- Rear lid of a robot's balancer, a can with springs and a piston.
- Datum: the can's rear face and axis; 0° looks to the robot's left, and 90° down. The bore is 338 mm.
- The flange has three lobes, at 60°, 180° and 300°, reaching 205 mm from the axis. Between them its rounded corners reach 218 mm at 120° and 240°, and 203 mm at 0°, where the can's trunnion is ground. Each lobe has three M10 threads in a straight row, 191 mm out and 32 mm apart.
- The head of the piston's central bolt comes within 4 mm of the datum face.
- The lid carries no spring force. The springs push the piston toward it with 17 to 67 kN, but the rod holds the piston by that bolt.
- The 50.8 mm rod moves 140 mm at each swing, so the can must breathe, through a filter with an M12 x 1.5 thread, 8 mm long. Inside, air passes the piston through holes in its guide ring.
- Slurry drips, sand and the odd knock.
- 1,000 a year.

With no spring force to hold, the lid needs only stiffness against knocks and a good fit. A356, sand-cast with the rim up, keeps it light and gives the lobed outline without cutting it.

It is 32 mm thick at the rim, where the nine screws bear on spotted seats, and hollowed to a 9 mm wall inside. A spigot, 5 mm deep and 0.12 mm under the bore, centres the lid and puts a step in the path of splashes. It is only a ring: a solid one would meet the piston's bolt, which stops 4 mm from the face.

With the lid off, that bolt lies open, and whoever undoes it lets the springs throw the piston out. Over the bolt's 41 mm of thread they ease by 41 / 140 × 50 = 15 kN, so 2 to 52 kN is left when it lets go. A plain lid would give no hint of this, so the outer face bears a warning in cast capitals, 10.6 mm tall and raised by 1.5 mm: "SPRINGS UNDER LOAD. DO NOT UNDO THE BOLT INSIDE." It reads upright from behind the robot.

Each stroke moves 2,027 mm² × 140 mm = 0.28 litres of air. The filter's thread goes through the 9 mm wall, 125 mm from the axis, so it needs no boss.

The model, in CadQuery:

```python
"""Can cover."""

import math
import cadquery as cq

STOCK = 3  # on cast faces that are machined
DRAFT = 1.5
LEAD_IN = 0.8
LARGE_PLAY = 0.12
CLEARANCE = {10: 11}
COUNTERBORE = {10: 17.5}


def polar(radius, angle):
    return radius * math.cos(math.radians(angle)), radius * math.sin(math.radians(angle))


def evenly(count, start=0.0):
    return [start + 360 * k / count for k in range(count)]


def patterned(points, angles):
    """Points, with their corner radii if any, turned to each of the angles."""
    return [(x * c - y * s, x * s + y * c, *radius) for c, s in (polar(1, angle) for angle in angles) for x, y, *radius in points]


def outline(plane, points):
    """A closed outline whose corners (x, y, radius) are rounded."""
    for i, (x, y, radius) in enumerate(points):
        corner = cq.Vector(x, y)
        back = (cq.Vector(*points[i - 1][:2]) - corner).normalized()
        ahead = (cq.Vector(*points[(i + 1) % len(points)][:2]) - corner).normalized()
        half = back.getAngle(ahead) / 2
        leg, rise = radius / math.tan(half), radius / math.sin(half) - radius
        start, middle, end = corner + back * leg, corner + (back + ahead).normalized() * rise, corner + ahead * leg
        plane = plane.lineTo(start.x, start.y) if i else plane.moveTo(start.x, start.y)
        plane = plane.threePointArc((middle.x, middle.y), (end.x, end.y))
    return plane.close()


SPOT_DEPTH = 2
CAN_LOBES = evenly(3, 180)
LOBE_R = 205
LOBE_HALF = 47
CAN_CORNERS = (228, 209, 228)  # between the lobes, at 240, 0 and 120 degrees, before rounding; the one at 0 is drawn in to match the can's flange
CAN_END = sum([patterned([(LOBE_R, -LOBE_HALF, 14), (LOBE_R, LOBE_HALF, 14), (*polar(reach, 60), 70)], [angle]) for angle, reach in zip(CAN_LOBES, CAN_CORNERS)], [])
CAN_SCREWS = patterned([(191, y) for y in (-32, 0, 32)], CAN_LOBES)
CAN_BORE = 338
CAN_COVER_T, CAN_COVER_WALL, CAN_COVER_PILOT = 32, 9, 5
CAN_COVER_ROOM = [(0, -30), (158, -30), (154, CAN_COVER_T - CAN_COVER_WALL), (0, CAN_COVER_T - CAN_COVER_WALL)]
WARNING = ("SPRINGS UNDER LOAD.", "DO NOT UNDO THE BOLT INSIDE.")
LETTER_SIZE, LETTER_H = 14.5, 1.5  # the font's size, which makes its capitals 10.6 tall, and how far they are raised; drawn without their draft

# The cast plate, faced at z = 0
cover = (
    outline(cq.Workplane("XY", origin=(0, 0, -STOCK)), CAN_END)
    .extrude(CAN_COVER_T + STOCK, taper=DRAFT)
    .faces(">Z")
    .edges()
    .fillet(5)
    .cut(cq.Workplane("XY").rect(500, 500).extrude(-2 * STOCK))
)

pilot = (
    cq.Workplane("XY")
    .circle((CAN_BORE - LARGE_PLAY) / 2)
    .extrude(-CAN_COVER_PILOT)
    .faces("<Z")
    .edges()
    .chamfer(LEAD_IN)
)

room = (
    cq.Workplane("XZ")
    .polyline(CAN_COVER_ROOM)
    .close()
    .revolve(360, (0, 0), (0, 1))
    .faces(">Z")
    .edges()
    .fillet(12)
)

cover = cover.union(pilot).cut(room)

# Screws and the vent
cover = (
    cover.copyWorkplane(cq.Workplane("XY", origin=(0, 0, CAN_COVER_T)))
    .pushPoints(CAN_SCREWS)
    .cboreHole(CLEARANCE[10], COUNTERBORE[10], SPOT_DEPTH)
    .pushPoints([(0, 125)])
    .hole(12)
)

# y looks down on the robot, so the warning is turned to read upright
for y, words in zip((-11, 11), WARNING):
    line = cq.Workplane(cq.Plane(origin=(0, y, CAN_COVER_T - 1), xDir=(-1, 0, 0), normal=(0, 0, 1)))
    cover = cover.union(line.text(words, LETTER_SIZE, 1 + LETTER_H, combine=False, kind="bold"))

result = cover
```
